Behind a robot's screen, four electronic units need a common carrier between two posts.
- Datum: midway between the posts, at the lower fixing threads. Positions are to the right and up, seen from behind.
- Posts: M5 threads at ±160, heights 0 and 206. They belong to a welded frame, and each may be up to 0.5 mm out.
- A cross rail's top is 34.5 mm below the datum.
- Units, each on four M3 screws: computer, pattern 159 × 94 at (−40, 153); amplifier, 69 × 84 at (85, 153); router, 129 × 54 at (−20, 30); backup battery, 75 × 46 at (100, 30). Together 0.9 kg.
- Two cable guides at (±121, 80), each with two screws 28 mm apart, put in from the front before mounting.
- Units are changed from behind only.
- Pushing in a plug: 50 N. 300 a year.

This is a flat carrier with many holes, so it is laser-cut from 2 mm aluminium and folded. Moving a unit later means changing a file, not a tool.

The sheet spans 320 mm between the posts. Flat, it would give about 3 mm under 50 N in the middle. The upper and lower edges are therefore folded backward into flanges that stand 15 mm off its face, which cuts this to just over 1 mm: the folded section as a whole gives only 0.1 mm, but the sheet itself bends by about 1 mm between the flanges, which are 248 mm apart. The tray is 345 mm wide, out to the posts' outer faces, and 252 mm high. Its lower edge stays 11.5 mm above the cross rail.

The four post holes are 6.6 mm for M5 screws, which takes up the welded frame's error. A technician can't hold a nut behind the sheet, so each unit has four 4.2 mm holes for M3 clinch nuts, pressed in from the front. The cable guides get 3.4 mm clearance holes.

CAD program (FreeCAD, mm):

```python
"""Computer tray. Seen from behind, X is to the right and Y up from the robot's floor: the brief's datum lies at Y = 892. Z points backward from the sheet's rear face."""

import FreeCAD as App
import Part
from FreeCAD import Vector

SHEET_T = 2
BEND_R = 2
POST_AT = (160, 105)
TUBE = (25, 2, 3)  # square tube: side, wall, corner
MAST_X = POST_AT[0]
CLEAR = {3: 3.4, 4: 4.5, 5: 5.5, 6: 6.6, 8: 9}  # ISO 273, medium
CLINCH = {3: (4.2, 6.3, 1.5), 4: (5.4, 7.9, 2), 5: (6.4, 8.7, 2)}  # hole, body, height
TRAY_W = 2 * MAST_X + TUBE[0]
TRAY_B = (870, 1120)
TRAY_BOLT = 22  # from each end
TRAY_FLANGE = 15
EAR = (9, 2)  # a unit's mounting ear at each end: width and thickness
EAR_HOLE = 8  # from the ear's ends
RING_A = 121
RING_B = 972
RING_SCREW = 14
UNITS = {  # middle, size over the ears
    "Interface computer": ((-40, 1045), (168, 110, 30)),
    "Amplifier": ((85, 1045), (78, 100, 20)),
    "Router": ((-20, 922), (138, 70, 25)),
    "Brake battery": ((100, 922), (84, 62, 28)),
}
SIDES = (-1, 1)
CORNERS = [(x, y) for x in SIDES for y in SIDES]


def quarters(at):
    return [(x * at[0], y * at[1]) for x, y in CORNERS]


def bent_sheet(low, high):
    """The sheet with a flange bent up at each end; low and high are the middles of the flanges."""
    t = SHEET_T / 2
    section = [
        (low - t, TRAY_FLANGE), (low - t, -SHEET_T), (high + t, -SHEET_T), (high + t, TRAY_FLANGE),
        (high - t, TRAY_FLANGE), (high - t, 0), (low + t, 0), (low + t, TRAY_FLANGE),
    ]
    points = [Vector(-TRAY_W / 2, y, z) for y, z in section]
    sheet = Part.Face(Part.makePolygon(points + points[:1])).extrude(Vector(TRAY_W, 0, 0))
    for z, radius in ((0, BEND_R), (-SHEET_T, BEND_R + SHEET_T)):
        # the edges that run across the tray have their middle at X = 0
        edges = [e for e in sheet.Edges if abs(e.CenterOfMass.x) < 0.01 and abs(e.CenterOfMass.z - z) < 0.01
                 and e.BoundBox.XLength > TRAY_W - 1 and e.BoundBox.YLength < 0.01]
        sheet = sheet.makeFillet(radius, edges)
    return sheet


def ear_holes(name):
    length, width, _ = UNITS[name][1]
    return quarters(((length - EAR[0]) / 2, width / 2 - EAR_HOLE))


def unit_screws(name):
    a, b = UNITS[name][0]
    return [(a + x, b + y) for x, y in ear_holes(name)]


def tray_bolts():
    return [(s * MAST_X, b) for s in SIDES for b in (TRAY_B[0] + TRAY_BOLT, TRAY_B[1] - TRAY_BOLT)]


def ring_screws():
    return [(s * RING_A + k * RING_SCREW, RING_B) for s in SIDES for k in SIDES]


def tray_unit_screws():
    return [at for name in UNITS for at in unit_screws(name)]


low, high = TRAY_B
tray = bent_sheet(low, high)
holes = []
for points, d in ((tray_bolts(), CLEAR[6]), (tray_unit_screws(), CLINCH[3][0]), (ring_screws(), CLEAR[3])):
    for x, y in points:
        holes.append(Part.makeCylinder(d / 2, SHEET_T + 2, Vector(x, y, -SHEET_T - 1)))

result = tray.cut(holes)
Part.show(result)
```
